Design the clockwise propeller, seen from above, for a toy quadcopter. Two go on each craft, so 400,000 a year.

Measure from the top of the motor can, on the shaft's axis. The shaft is 0.8 mm and stands out 4.6 mm. A fixed roof surrounds it up to 0.95 mm, with a 3.7 mm hole. The two nearest shafts are 33 mm away and carry discs of the same size. The body's centre is 23.3 mm away; its dome peaks there at 3.5 mm and falls off with a 49 mm radius. A guard's top lies at 0.8 mm.

It must lift 0.039 N in hover at about 26,000 rpm and runs up to 34,000. The motor gives 0.27 mN m at full throttle and 0.8 when stalled. It has to stay on through crashes with nothing but the plain shaft to hold it.

Disc area saves power, so I go as wide as the neighbours allow: 31.8 mm, leaving 1.2 mm between discs. The blades sit 4.2 mm above the can and clear the dome by about 1 mm.

Two blades twist from 29° at the root to 13° at the tip, since the outer part moves faster through the same downflow. The chord is widest, 4.9 mm, about halfway out. Thickness runs from 0.6 to 0.4 mm, still enough to fill in an injection mould.

PA6 is tough enough for blade strikes and for a press fit. The 0.75 mm bore grips the shaft over 1.8 mm, with a widening mouth below to start it. At ±0.03 mm the largest bore is 0.78 and still tight. I estimate 3 N of hold there after creep, or 1.2 mN m at the shaft's radius, above the stall torque. The 3.1 mm hub runs free in the roof's hole.

CAD program (build123d, mm):

```python
"""Propeller CW. Heights count from the ground under the craft's feet; the top of the motor can is at z = 14.1."""

import math
from build123d import *

DRAFT = 0.7
MOTOR_L = 12
MOTOR_Z = 2.1
MOTOR_TOP = MOTOR_Z + MOTOR_L
SHAFT_OUT = 4.6
LEAD_IN = 0.3
PROP_D, HUB_D, HUB_Z, HUB_TOP = 31.8, 3.1, 14.6, 21
BLADE_Z, BLADE_ROOT, ROOT_ANGLE, TIP_ANGLE = 18.3, 0.6, 29, 13
ROOT_T, TIP_T, BLADE_EDGE_T, CAMBER = 0.6, 0.4, 0.2, 0.05
BLADE_ROWS = [(BLADE_ROOT, 2.5), (2.5, 3.1), (4.5, 3.85), (6.5, 4.5), (8.5, 4.9), (10.5, 4.85), (12.3, 4.4), (13.8, 3.65), (14.9, 2.7), (15.55, 1.7), (PROP_D / 2, 0.6)]
PROP_BORE, PROP_GRIP, PROP_BORE_DEPTH = 0.75, 1.8, MOTOR_TOP + SHAFT_OUT - HUB_Z  # pushed onto the 0.8 mm motor shaft until it bottoms


def lean(height, angle=DRAFT):
    return height * math.tan(math.radians(angle))


def blade_slope(radius):
    """The rise of a blade's chord per millimetre across it; it falls evenly from root to tip."""
    root, tip = lean(1, ROOT_ANGLE), lean(1, TIP_ANGLE)
    return root + (tip - root) * (radius - BLADE_ROOT) / (PROP_D / 2 - BLADE_ROOT)


def blade_section(radius, chord, hand):
    """A thin cambered section with rounded edges, which thins toward the tip; the leading edge is the higher one."""
    slope = blade_slope(radius)
    thick = (ROOT_T + (TIP_T - ROOT_T) * 2 * radius / PROP_D) * math.hypot(1, slope)

    def point(across, side):
        height = (BLADE_EDGE_T if abs(across) == 1 else thick) / 2
        return radius, across * chord / 2, BLADE_Z + hand * slope * across * chord / 2 + CAMBER * chord * (1 - across**2) + side * height

    with BuildLine() as section:
        for side in (1, -1):
            Bezier(*[point(across, side) for across in (-1, -0.95, -0.8, -0.3, 0.3, 0.8, 0.95, 1)])
            Line(point(side, 1), point(side, -1))
    return Face(section.wire())


hand = -1

hub_r, bore_r, bore_top = HUB_D / 2, PROP_BORE / 2, HUB_Z + PROP_BORE_DEPTH
sections = [blade_section(radius, chord, hand) for radius, chord in BLADE_ROWS]
with BuildPart() as blade:
    loft(sections)
with BuildPart() as prop:
    with BuildSketch(Plane.YZ):
        with BuildLine():
            side = Polyline((0, HUB_TOP), (0, bore_top), (bore_r, bore_top), (bore_r, bore_top - PROP_GRIP), (bore_r + 0.05, HUB_Z + LEAD_IN), (bore_r + 0.25, HUB_Z),
                            (hub_r - 0.05, HUB_Z), (hub_r, BLADE_Z - 1.2), (hub_r, HUB_TOP - hub_r))
            RadiusArc((0, HUB_TOP), (hub_r, HUB_TOP - hub_r), hub_r)
        make_face()
    revolve(axis=Axis.Z)
    with PolarLocations(0, 2):
        add(blade.part)

result = prop.part
```
